The engine pod of a petrol-electric drone needs a rear closure that lets about 130 l/s of hot cooling air out and keeps hands and debris away from the generator and silencers; 60 are needed a year. Measured from the cowl's rear edge and the centre line, it is held by two M3 nuts in the flat ceiling, 46 mm to each side and 11 mm behind the edge, and by two M3 screws that come up through the cowl's floor, 40 mm to each side and 12 mm ahead of it. Ceiling and inner floor are 213.5 mm apart, the cowl's inside is 121 mm to each side at the ceiling, 134 mm at a waist 111 mm lower and 93 mm at the rounded floor, the silencers end 10 mm ahead of the edge, and it must come off from outside.

The air sets the open area, and fingers set the width of the slots. Two rows of 29 slots of 51 × 4 mm over one row of 25 of 64 × 4 mm, all at 7 mm pitch, give 179 cm², so 130 l/s leaves at about 7 m/s. Slots 9 mm wide would keep a hand out but not a finger: ISO 13857 asks for 80 mm behind a slot of that width, and the hot silencers are 9 mm away. Behind a 4 mm slot it asks for 2 mm. The webs between the slots are 3 mm wide. At 108 mm long, the full height of the upper slots, one would give 5 mm under a push of 10 N and stay bent, so a 6 mm rib runs across and halves them; the webs then give about 1 mm.

One sheet of 0.91 mm 5052, laser-cut, bent twice and painted, does the job without a tool. The top flange points backward, so its two screws are reached from behind the pod. The bottom flange points forward, lies on the cowl's floor and carries pressed-in M3 nuts for the screws from below. Both flanges are 148 mm wide, narrower than the 264 mm panel, so the bends end before the sloping sides begin. The panel's face ends flush with the cowl's edge and stays 9 mm behind the silencers. Its ceiling holes are 3.8 mm, which gives the M3 screws some play.

The part in build123d (millimetres):

```python
"""Grille. Lets the cooling air out at the back of the pod. y runs aft, with the cowl's rear edge at 167; z runs up, with the ceiling at 379.39"""

import math
from build123d import *

SIDES = (1, -1)
CLEARANCE = {2.5: 2.9, 3: 3.4, 4: 4.5, 5: 5.5, 6: 6.6}  # ISO 273, medium
CLINCH = {3: (4.2, 6.3, 1.5), 4: (5.4, 7.9, 2), 5: (6.4, 8.7, 2), 6: (8.7, 11, 4)}  # shank, body and height of self-clinching nuts


def mirrored(*points):
    return [(side * x, y) for x, y in points for side in SIDES]


FLOOR_Z = 380
SHIELD_T = 0.61
COWL_T = 0.91
POD_TOP = FLOOR_Z - SHIELD_T
POD_SECTION = ((122, POD_TOP), (135, 268), (94, 165))  # half width and height at the top, the waist and the floor
POD_FLOOR = POD_SECTION[2][1]
BEND_R = 1.5
COWL_Y = (-57, 167)
GRILLE_TOP_SCREWS, GRILLE_FLOOR_SCREWS, GRILLE_FLANGE, GRILLE_FLANGE_W = mirrored((46, 178)), mirrored((40, 155)), 20, 148


def up(points, z):
    return [Pos(x, y, z) for x, y in points]


def down(points, z):
    return [Pos(x, y, z) * Rot(180, 0, 0) for x, y in points]


def rod(d, z0, z1, mode=Mode.ADD, at=None):
    """A cylinder along z, at each of those places."""
    with Locations(*[place * Pos(0, 0, (z0 + z1) / 2) for place in at or [Pos()]]):
        Cylinder(d / 2, abs(z1 - z0), mode=mode)


def drill(places, d, depth, above=0):
    """Holes that go in at those places, against their z."""
    rod(d, -depth, above, Mode.SUBTRACT, places)


def rounded_wire(points, radii, plane=Plane.XY):
    """A closed outline through the corners, each rounded by its radius."""
    points, ends, edges = [Vector(p) for p in points], [], []
    radii = radii if isinstance(radii, (tuple, list)) else [radii] * len(points)
    for a, b, c, r in zip(points[-1:] + points, points, points[1:] + points[:1], radii):
        u, v = (a - b).normalized(), (c - b).normalized()
        half = math.radians(u.get_angle(v)) / 2
        ends.append((b + u * (r / math.tan(half)), b + (u + v).normalized() * (r / math.sin(half) - r), b + v * (r / math.tan(half))) if r else (b, None, b))
    for here, there in zip(ends, ends[1:] + ends[:1]):
        if here[1] is not None:
            edges.append(Edge.make_three_point_arc(*here))
        if (there[0] - here[2]).length > 1e-6:
            edges.append(Edge.make_line(here[2], there[0]))
    return Wire([plane * e for e in edges])


def outline(points, radii=0, plane=Plane.XY):
    return Face(rounded_wire(points, radii, plane))


def symmetric(half):
    """An outline from its corners at +x, taken upward."""
    return list(half) + [(-x, y) for x, y in half[::-1]]


def bent_section(path, radii, t, plane):
    """The section of a bent sheet: t thick to the left of that path, with those inside radii."""
    normals = [Vector(a[1] - b[1], b[0] - a[0]).normalized() for a, b in zip(path, path[1:])]
    left = [Vector(p) + (m + n) * (t / (1 + m.dot(n))) for p, m, n in zip(path, normals[:1] + normals, normals + normals[-1:])]
    turns = [(Vector(b) - Vector(a)).cross(Vector(c) - Vector(b)).Z > 0 for a, b, c in zip(path, path[1:], path[2:])]
    near = [0, *[r + t * turn for r, turn in zip(radii, turns)], 0]
    far = [0, *[r + t * (not turn) for r, turn in zip(radii, turns)], 0]
    return outline(list(path) + left[::-1], near + far[::-1], plane)


GRILLE = ([(COWL_Y[1] - GRILLE_FLANGE, POD_FLOOR + COWL_T), (COWL_Y[1], POD_FLOOR + COWL_T), (COWL_Y[1], POD_TOP - COWL_T), (COWL_Y[1] + GRILLE_FLANGE, POD_TOP - COWL_T)], (BEND_R, BEND_R), COWL_T)

rear = Plane.XZ.offset(-COWL_Y[1])
with BuildPart() as grille:
    extrude(bent_section(*GRILLE, Plane.YZ), GRILLE_FLANGE_W / 2, both=True)
    with BuildSketch(rear):
        add(outline(symmetric(((73, POD_FLOOR + 8), (94, POD_FLOOR + 8), (132, POD_SECTION[1][1]), (119.5, POD_TOP - 7), (73, POD_TOP - 7))), (0, 14, 18, 4, 0, 0, 4, 18, 14, 0)))
    extrude(amount=COWL_T)
    with BuildSketch(rear):
        with Locations((0, 310)):
            with GridLocations(7, 57, 29, 2):
                SlotOverall(51, 4, rotation=90)  # too narrow for a finger; the rib between the two rows stiffens the webs
        with Locations((0, 214)):
            with GridLocations(7, 0, 25, 1):
                SlotOverall(64, 4, rotation=90)
    extrude(amount=COWL_T, mode=Mode.SUBTRACT)
    drill(up(GRILLE_TOP_SCREWS, POD_TOP), CLEARANCE[3] + 0.4, 2)
    drill(down(GRILLE_FLOOR_SCREWS, POD_FLOOR + COWL_T), CLINCH[3][0], 2)

result = grille.part
```
